Design the front cover of a low warehouse robot, a part people see and racks knock. 2,000 a year.

Datum: the lift axis and the floor; x sideways, y ahead.
- Outer skin: radius 532 at height 82, leaning in 1 degree, with wings back along flanks 415 from the middle.
- It stands over a sill 82 high, which falls to 76 along the wings, with a seam of 0.6 between them.
- Above and behind is the formed shell, 3.2 thick: its edge is at radius 503, height 235, and needs support. From 44 degrees each side the edge runs straight to x 401, y 276, then down the flank, 20 degrees off upright, to y 220 at the sill.
- M5 threads in lugs at height 96, 17 degrees each side.
- Laser scanner: head 64 across, on a base 80 square that ends at height 147; centred at y 482, scanning at height 164; it needs a clear half circle.
- Two C-shaped lamp lenses and, on the left, a button panel, all 3.5 thick and bonded in flush. Lamps span from x 241 round the corner to y 304, and heights 89 to 217; the panel, x 241 to 387 and 112 to 192.
- Covers scatter by a millimetre or so.

Slots, ledges and bonding seats on a curved skin call for injection moulding, and PC-ABS takes the knocks. The wall is 3.5, and the mould opens fore and aft, which the wings' taper allows.

For the scanner a slot about 22 high runs from lamp to lamp, with its back at y 470. That is behind the scanner's centre, so the beam leaves to both sides without meeting the cover. A notch about 77 wide lets the scanner's head through. Where the mould halves shut there, the edges lean 4 degrees.

Lenses and panel drop in from outside onto ledges 3.5 wide, set 3.6 deep to leave 0.1 for glue. A lip under the upper edge carries the shell, which is drawn 0.5 above it and bears once it is pressed down that far.

The two screw holes point at the lift axis, 17 degrees off the mould's pull, so they are drilled afterwards. At 7.5 for M5 they let the cover float 1.25 each way until its seams are even.

The part in CadQuery (millimetres):

```python
"""Front fascia. The origin is on the floor under the lift axis; +x is the robot's left, and ahead is -y, so the brief's y is negative here."""

from functools import cache
from math import cos, hypot, radians, sin, tan
import cadquery as cq


def polar(r, angle, centre=(0, 0)):
    return (centre[0] + r * cos(radians(angle)), centre[1] + r * sin(radians(angle)))


def slope(angle):
    return tan(radians(angle))


def corners(x, y):
    return [(x, y), (-x, y), (-x, -y), (x, -y)]


ENDS = (0, 180)  # front, rear
HALF_WIDTH = 415
BAND_TOP = 82
SILL_KNEE, SILL_FALL = 340, 17
WALL = 3.5
SEAM = 0.6
INSIDE_R = WALL / 2
CREASE_R = 3
SHUT_OFF = 4  # the lean of an edge along which the halves of a mould shut
FASCIA_R, FASCIA_LEAN, FASCIA_CORNER = 532, 1, 22
CREASE_Z = 208
SEAM_R, SEAM_Z = 503, 235
SEAM_KINK, SEAM_END = 46, (401, 276)  # the seam leaves its arc here and runs straight to the flank
SHOULDER = ((380, 265), (SEAM_R, SEAM_Z), (560, 216))  # (r, z) on its arc
FLANK_FOOT = 53
FLANK_FOOT_Y = 212
FLANK_LEAN = 2.5
FLANK_RAKE = 20
WING_ROOT_Y, WING_TAPER = 180, 0.8
BEVEL_Z, BEVEL_ARC, BEVEL_ANGLE, BEVEL_BLEND, RIDGE_BLEND = 243, 1400, 30, 36, 18
SLOT_Z, SLOT_H, SLOT_BACK = 164, 22, 470
LAMP_TIP_X, LAMP_TIP_Y, LAMP_BACK_Y, LAMP_Z = 241, 473, 304, (89, 217)
LAMP_DRAFT, LAMP_WING = 0.6, 33  # the lamp's lower edge leans over this length of the wing
TONGUE_X, TONGUE_Z = 387, (112, 192)
LEDGE_W = 3.5
LEDGE_T = 1.5
GLUE_GAP = 0.1
FASCIA_SCREWS, FASCIA_SCREW_Z = (-17, 17), 96
COVER_HOLE = 7.5


def outline(points, radius=0):
    wire = cq.Wire.makePolygon(points, close=True)
    return wire.fillet2D(radius, wire.Vertices()) if radius else wire


def drafted(y, section, depth, draft):
    """A front view, extruded ahead from a plane so far ahead of the lift axis; it narrows with the draft."""
    place = cq.Plane.named("XZ", (0, -y, 0)).location
    end = section.offset2D(-abs(depth) * slope(draft), "intersection")[0]
    solid = cq.Solid.makeLoft([section.moved(place), end.moved(place * cq.Location((0, 0, depth)))])
    return cq.Workplane(obj=solid)


def turned(profile, angle=360):
    """A profile of (r, z), revolved about z."""
    return cq.Workplane("XZ").polyline(profile).close().revolve(angle, (0, 0), (0, 1))


def radial(r, angle, z):
    """A point so many degrees to the left of straight ahead, and the way from there to the lift axis."""
    return (*polar(r, angle - 90), z), (*polar(1, angle + 90), 0)


def flank_x(z):
    return HALF_WIDTH - (z - FLANK_FOOT) * slope(FLANK_LEAN)


def fascia_r(z):
    return FASCIA_R - (z - BAND_TOP) * slope(FASCIA_LEAN)


def rake_y(z):
    return FLANK_FOOT_Y + (z - FLANK_FOOT) * slope(FLANK_RAKE)


@cache
def flank_body(inset):
    """All that lies inside the left flank and the arched bevel above it."""
    top = cq.Plane((flank_x(BEVEL_Z), 0, BEVEL_Z), (cos(radians(FLANK_LEAN)), 0, sin(radians(FLANK_LEAN))), (0, -1, 0))
    axis = (0, -BEVEL_ARC), (1, -BEVEL_ARC)
    knee = (-inset, -inset * slope(BEVEL_ANGLE / 2))
    crest = polar(90, 90 + BEVEL_ANGLE, knee)
    section = (
        cq.Sketch()
        .polygon([(-inset, -400), knee, crest, (crest[0], 300), (-1100, 300), (-1100, -400), (-inset, -400)])
        .vertices(cq.selectors.NearestToPointSelector((*knee, 0)))
        .fillet(BEVEL_BLEND - inset)
    )
    body = cq.Workplane(top).placeSketch(section).revolve(70, *axis)
    return body.rotate(*(top.toWorldCoords(p) for p in axis), -35)


@cache
def dome(inset):
    """Shoulders, bevels and flanks, so far inside the outer skin."""
    arc = [(r - inset * 0.26, z - inset * 0.97) for r, z in SHOULDER]
    body = (
        cq.Workplane("YZ")
        .moveTo(*arc[0])
        .threePointArc(arc[1], arc[2])
        .lineTo(arc[2][0] + 10, 0)
        .lineTo(0, 0)
        .lineTo(0, arc[0][1])
        .close()
        .revolve(360, (0, 0), (0, 1))
    )
    for turn in ENDS:
        body = body.intersect(flank_body(inset).rotate((0, 0, 0), (0, 0, 1), turn))
    ridges = body.edges().filter(
        lambda e: e.Length() > 600 and abs(e.positionAt(0.5).x) > SHOULDER[0][0] + 1 and abs(e.positionAt(0.5).y) < 50
    )
    return ridges.sort(lambda e: e.positionAt(0.5).z)[-2:].fillet(RIDGE_BLEND - inset)


@cache
def nose(inset):
    """The front end of the skin: leaning wall, rounded corners, wings and brow."""
    x = flank_x(0) - inset
    tip = x - 400 * slope(WING_TAPER)
    wings = (
        cq.Workplane("XY")
        .polyline([(x, -WING_ROOT_Y), (-x, -WING_ROOT_Y), (-tip, -WING_ROOT_Y - 400), (tip, -WING_ROOT_Y - 400)])
        .close()
        .extrude(280, taper=FLANK_LEAN)
    )
    body = (
        turned([(0, 10), (fascia_r(10) - inset, 10), (fascia_r(270) - inset, 270), (0, 270)])
        .intersect(wings)
        .edges()
        .filter(lambda e: e.BoundingBox().zlen > 200 and e.Center().y < -300)
        .fillet(FASCIA_CORNER - inset)
    )
    run = (fascia_r(CREASE_Z) - SEAM_R) / (SEAM_Z - CREASE_Z)
    brow = SEAM_R - inset * hypot(1, run)
    body = body.intersect(turned([(0, 0), (brow + run * SEAM_Z, 0), (brow - run * 50, SEAM_Z + 50), (0, SEAM_Z + 50)]))
    if inset > WALL / 2:
        crease = body.edges("%CIRCLE").edges(cq.selectors.NearestToPointSelector((0, -FASCIA_R, CREASE_Z)))
        body = crease.fillet(CREASE_R + WALL - inset)
    return body.intersect(dome(inset))


def shell_zone(gap):
    """The room that the silver shell takes; the fascias have the rest. Across the robot, where the mouldings scatter most, the gap is double."""
    zone = cq.Workplane("XY").circle(SEAM_R + gap).extrude(300)
    kink, end = cq.Vector(polar(SEAM_R, SEAM_KINK)), cq.Vector(SEAM_END)
    corner = [kink + (end - kink) * -0.5, kink + (end - kink) * 1.3, cq.Vector(520, 450)]
    for sx, sy in corners(1, 1):
        wedge = [(sy * (rake_y(z) + gap), z) for z in (-10, 310)] + [(sy * 600, 310), (sy * 600, -10)]
        flank = cq.Workplane("YZ", origin=(sx * (SEAM_END[0] - 0.5 + 2 * gap), 0, 0))
        zone = zone.cut(flank.polyline(wedge).close().extrude(sx * 150))
        cut_off = [(sx * (p.x + gap / 2), sy * (p.y + gap)) for p in corner]
        zone = zone.cut(cq.Workplane("XY").polyline(cut_off).close().extrude(300))
    return zone


def tongue(grow, start=180):
    """The black field inside the C of the left corner lamp."""
    low, high = TONGUE_Z[0] - grow, TONGUE_Z[1] + grow
    front_view = outline([(start, low), (TONGUE_X + grow, low), (TONGUE_X + grow, high), (start, high)], 10 + grow)
    return drafted(LAMP_BACK_Y, front_view, 220, LAMP_DRAFT)


def lamp_side_view(grow):
    back, low, high = grow - LAMP_BACK_Y - 0.5, LAMP_Z[0] - grow, LAMP_Z[1] + grow
    knee = (back - LAMP_WING, low - 4 * LAMP_WING / 300)
    foot = (back, knee[1] + LAMP_WING * slope(SHUT_OFF))
    return (
        cq.Sketch()
        .polygon([foot, (back, high), (back - 300, high + 4), (back - 300, low - 4), knee, foot])
        .vertices(">X")
        .fillet(14 + grow)
    )


@cache
def lamp_field(grow):
    """The left corner lamp with the tongue that it embraces, seen from the front."""
    tip, low, high = LAMP_TIP_X - grow - 20 * slope(LAMP_DRAFT), LAMP_Z[0] - grow, LAMP_Z[1] + grow
    front_view = outline([(tip, low - 4), (450, low - 4), (450, high + 4), (tip + 25, high + 4), (tip, high - 13 - grow / 2)], 5 + grow)
    field = drafted(LAMP_TIP_Y + 20, front_view, LAMP_BACK_Y - grow - LAMP_TIP_Y - 20, LAMP_DRAFT)
    return field.intersect(cq.Workplane("YZ").placeSketch(lamp_side_view(grow)).extrude(460))


@cache
def lamp_window(grow):
    """The C of the left corner lamp."""
    return lamp_field(grow).cut(tongue(-grow))


def rebates(grow, depth):
    """Seats of the two lenses and the button panel, down to a depth under the skin."""
    return lamp_field(grow).union(lamp_window(grow).mirror("YZ")).cut(nose(depth))


def lidar_slot(grow):
    w, h = 2 * (LAMP_TIP_X - 9 + grow), SLOT_H - 2 + 2 * grow
    front_view = outline([(x, SLOT_Z + z) for x, z in corners(w / 2, h / 2)], 2 + grow)
    return drafted(SLOT_BACK - grow, front_view, 70, -1).edges(">Y").fillet(INSIDE_R + grow)


def lidar_notch():
    return drafted(SLOT_BACK - 10, outline([(x, SLOT_Z + z) for x, z in corners(78 / 2, 50 / 2)]), 56, SHUT_OFF)


def wing_sill_z(y):
    return BAND_TOP - SILL_FALL * (1 - y / SILL_KNEE)


def sill_line(lift):
    """Side view of what lies under the front fascia; the sill falls along the wing."""
    return [(-600, 0), (0, 0), (0, wing_sill_z(0) + lift), (-SILL_KNEE, BAND_TOP + lift), (-600, BAND_TOP + lift)]


def fascia_screw(angle):
    at, (x, y, _) = radial(fascia_r(FASCIA_SCREW_Z), angle, FASCIA_SCREW_Z)
    return cq.Vector(at), cq.Vector(x, y, -slope(FASCIA_LEAN)).normalized()


def on_inner_wall(edge):
    return all(abs(hypot(p.x, p.y) + WALL - fascia_r(p.z)) < 0.01 for p in edge.positions((0, 0.3, 0.6, 1)))


def fascia_blank():
    ledge = SEAM_Z - WALL - 0.3  # the shell's edge is 0.5 above it, and bears on it when pressed down
    section = [(SEAM_R - 8, ledge - 2.3), (SEAM_R + 2.5, ledge - 2.7), (SEAM_R + 2.5, ledge), (SEAM_R - 8, ledge - 0.4)]
    return (
        rebates(LEDGE_W - 1, WALL + LEDGE_T)
        .intersect(nose(WALL / 2))
        .union(nose(0).cut(nose(WALL)))
        .cut(shell_zone(SEAM))
        .cut(cq.Workplane("YZ").polyline(sill_line(SEAM)).close().extrude(500, both=True))
        .union(turned(section, 90).rotate((0, 0, 0), (0, 0, 1), -135))
        .cut(rebates(0, WALL + GLUE_GAP))
        .cut(lamp_window(-LEDGE_W))
        .cut(lamp_window(-LEDGE_W).mirror("YZ"))
        .cut(tongue(-LEDGE_W, LAMP_TIP_X + LEDGE_W))
    )


def fascia_moulding():
    return (
        lidar_slot(WALL)
        .intersect(nose(WALL / 2))
        .union(fascia_blank())
        .edges()
        .filter(lambda e: LAMP_Z[0] <= e.Center().z <= TONGUE_Z[1] and abs(e.Center().x) < LAMP_TIP_X - LEDGE_W and on_inner_wall(e))
        .fillet(INSIDE_R)
        .cut(lidar_slot(0))
        .cut(lidar_notch())
    )


fascia = fascia_moulding()
for at, along in map(fascia_screw, FASCIA_SCREWS):
    fascia = fascia.cut(cq.Workplane(cq.Plane(at - along, normal=along)).circle(COVER_HOLE / 2).extrude(6))

result = fascia
```
